- Front shell of an incubator's insulated door, 3,000 a year. The cabinet is 585 mm wide and must stay light enough for two people to lift.
- Datum: the middle of the front face; x right, z up.
- A 1 mm rear cover lies 30 mm behind the face, on eight 3.5 mm tapping screws at x = ±284, z = ±70 and ±210. A wool board, 550 x 452 mm, goes in first from behind.
- 3 mm hinge leaves lie on the top and bottom, 506 mm apart. Their 10 mm bosses sink in at x = 280, 9 mm behind the face. M5 screws follow at x = 252 and 224.
- Hooks 3 mm thick, from x = -236 to -175, are put in through the face at z = ±240. They leave at the back through openings 16 mm high. Housings cover them, on 7.8 mm posts at x = -266 and -159.
- The door weighs 10 kg: 98 x 280 / 506 = 54 N sideways at each hinge.
- Wiped with 70% ethanol.

The shell must be stiff, light and easy to wipe. I fold it as a tray from one sheet of 1 mm stainless 304, cut by laser or turret. It weighs about 0.38 m² x 7.9 = 3 kg; 1.5 mm sheet would add half as much again.

All four sides turn back 30 mm. The left and right ones also turn in by 16 mm, to carry the rear cover. That leaves 553 mm between them for the 550 mm wool. The top and bottom have no such lip, because the hooks' openings reach to 5 mm from those edges.

Folding alone leaves each corner unfit for wiping: it has an open relief, 2 mm square, at the front face, and a slit of about 0.3 mm runs back from it between the sides. Ethanol would seep through to the wool. So all four corners are TIG-welded shut over their 30 mm depth and dressed flush, to the bends' outside radius of 2 mm, before the nuts are pressed in.

The cover's screws need more thread than 1 mm gives, so their holes are drawn into collars 1 mm deep. For the hinges' M5 screws, 6.4 mm holes take pressed-in nuts. The bosses get 10.8 mm holes.

Each hook goes in whole through a slot of 73 x 8 mm, and each housing post has an 8.4 mm hole. The housings hide them all.

The model, in build123d:

```python
"""Door skin. The middle of its front face is at (0, 0, 284); y runs back into the door."""

from build123d import *

WIDTH = 585
SKIN = 1
HEAVY = 3
MID = 284
PILOT = 2.7
COLLAR = 1
DOOR_H = 506
DOOR_T = 31
PIVOT_X, PIVOT_Y, LEAF_HOLES = 280, 9, (28, 56)
LEAF_BOSS = (10, 8)
LATCH_X = -200
LATCH_Y = -8
LATCH_Z = 240
COVER_POSTS = (-66, 41)
X, Y, Z = Vector(1, 0, 0), Vector(0, 1, 0), Vector(0, 0, 1)
BOTH = (-1, 1)
DOWN = (Align.CENTER, Align.CENTER, Align.MAX)
CUT = Mode.SUBTRACT


def at(x, y, z, axis=Z):
    return Plane((x, y, z), z_dir=axis).location


LATCHES = [Pos(LATCH_X, LATCH_Y, MID + s * LATCH_Z) for s in BOTH]
LEAF_SCREWS = [at(PIVOT_X - x, PIVOT_Y, MID + s * (DOOR_H / 2 + HEAVY), s * Z) for s in BOTH for x in LEAF_HOLES]
PIVOTS = [at(PIVOT_X, PIVOT_Y, MID + s * (DOOR_H / 2 + HEAVY), s * Z) for s in BOTH]
LINER_SCREWS = [at(s * 284, DOOR_T, MID + z, Y) for s in BOTH for z in (-210, -70, 70, 210)]


def holes(places, d, reach=8):
    with Locations(*places):
        Cylinder(d / 2, 2 * reach, mode=CUT)


def plunged(places, depth):
    """Tapping holes in the 1 mm sheet that begins so deep under the heads; each has a collar on the far side"""
    with Locations(*[place * Pos(Z=-depth - SKIN) for place in places]):
        Cylinder((PILOT + SKIN) / 2, COLLAR, align=DOWN)
    holes(places, PILOT)


def slab(x, y, z, mode=Mode.ADD):
    """A box between two values of each of x, y and z."""
    with Locations((min(x), min(y), min(z))):
        return Box(*(abs(b - a) for a, b in (x, y, z)), align=Align.MIN, mode=mode)


def section(plane, points, t, radius):
    """The cut through a sheet whose middle runs through points."""
    with BuildSketch(plane) as cut:
        with BuildLine():
            FilletPolyline(*points, radius=radius)
        trace(line_width=t)
    return cut.sketch


def folded(plane, points, span, t, inside=1):
    """A strip over span across plane, bent at an inside radius of so many thicknesses."""
    with BuildPart() as strip:
        extrude(section(plane.offset(span[0]), points, t, (inside + 0.5) * t), span[1] - span[0], dir=plane.z_dir)
    return strip.part


def pan(plane, w, h, t, right=None, high=None, left=None, low=None):
    """A folded tray, w x h outside, its outer face on plane. An edge is (depth, lip, length); a negative lip turns outward."""
    edges = [right, high, left, low]
    reach = [size / 2 - 2 * t * bool(edge) for size, edge in zip((w, h, w, h), edges)]
    with BuildPart() as tray:
        slab((-reach[2], reach[0]), (-reach[3], reach[1]), (0, t))
        for k, (depth, lip, length) in ((k, edge) for k, edge in enumerate(edges) if edge):
            side, wall = Plane.XZ.rotated((0, 0, 90 * k)), reach[k] + 1.5 * t
            span = (-length / 2, length / 2) if length else (-reach[(k + 1) % 4], reach[k - 1])
            end = [(wall, depth - t / 2), (wall + t / 2 - lip, depth - t / 2)] if lip else [(wall, depth)]
            add(folded(side, [(reach[k] - t, t / 2), (wall, t / 2), *end], span, t))
            if not length and edges[k - 1] and edges[(k + 1) % 4]:  # the wall runs on to close the corners
                with Locations(side):
                    slab((wall - t / 2, wall + t / 2), (2 * t, depth - 2 * t * bool(lip)), (span[0] - 0.8 * t, span[1] + 0.8 * t))
    return plane * tray.part


def corner_weld(t, depth):
    """It fills a folded corner, from x round to y, and is dressed to the bends' outside radius."""
    r = 2 * t
    with BuildPart() as weld:
        with BuildSketch(Plane.XZ):
            with BuildLine():
                CenterArc((0, r), r, -90, 90)
                Polyline((r, r), (r, depth), (0, depth), (0, 0))
            make_face()
        revolve(axis=Axis.Z, revolution_arc=90)
    return weld.part


with BuildPart() as skin:
    deep = DOOR_T - SKIN
    add(pan(Plane((0, 0, MID), -X, Y), WIDTH, DOOR_H, SKIN, *[(deep, 16, 0), (deep, 0, 0)] * 2))
    for turn, (a, b) in enumerate([(WIDTH, DOOR_H), (DOOR_H, WIDTH)] * 2):  # the corners, welded shut and dressed
        corner = Plane((0, 0, MID), -X, Y).location * Rot(Z=90 * turn) * Pos(a / 2 - 2 * SKIN, b / 2 - 2 * SKIN)
        with Locations(corner):
            slab((0, deep), (0, deep), (0, deep), CUT)
        add(corner * corner_weld(SKIN, deep))
    for latch in LATCHES:  # behind the latch covers
        with Locations(latch):
            slab((-40, 33), (0, 12), (-4, 4), CUT)
            holes([at(x, -LATCH_Y, 0, Y) for x in COVER_POSTS], 8.4, 2)
    plunged(LINER_SCREWS, SKIN)
    holes(LEAF_SCREWS, 6.4)
    holes(PIVOTS, LEAF_BOSS[0] + 0.8)

result = skin.part
```
